- Raises the fixed pivot of a door stay from the cabinet's floor to the level of the pivot on the door.
- Below: a 2 mm steel floor with an M5 thread on the pivot's axis. This is the datum.
- Above: the pivot's seat must lie 6.5 over the floor. An 8 mm bush stands on it, with a 16 mm nylon washer round the bush that also needs support.
- The stay pulls sideways with up to 230 N, 9.1 above the floor.
- The edge of the shut door passes 14 from the axis.
- Dry, indoors, wiped now and then. 40 a year.

Two things set the diameter. The top has to carry the whole 16 mm washer, and the foot has to keep the pivot from tipping on a thin floor. The stay's pull gives 230 × 9.1 = 2,090 Nmm. With a foot radius of 12 the screw needs only 174 N of clamping force to hold that, far less than an M5 gives. So the spacer is 24 across, which still leaves 2 mm to the passing door.

The height is 6.5, straight from the two levels, and the bore is 5.2 to pass the M5 screw.

It is a plain ring turned from 6061 bar: light, easily faced parallel at both ends, and stiff enough under the screw. Tumbling removes the burrs, and anodising gives it a hard surface under the sliding washer.

CAD program (build123d, mm):

```python
"""Stay spacer."""

from build123d import *

SHEET = 1.5
PLINTH_TOP = 72
DOOR_LOW = 77
STAY_Z = DOOR_LOW + SHEET
STAY_BORE = 5.2
STAY_SPACER_D = 24
UP = (0, 0, 1)
ON_BASE = (Align.CENTER, Align.CENTER, Align.MIN)


def rod(d, length, start=(0, 0, 0), way=UP, mode=Mode.ADD):
    with Locations(Plane(start, z_dir=way)):
        Cylinder(d / 2, length, align=ON_BASE, mode=mode)


bore = STAY_BORE
outside = STAY_SPACER_D
high = STAY_Z - PLINTH_TOP

with BuildPart() as ring:
    rod(outside, high)
    Hole(bore / 2)

result = ring.part
```
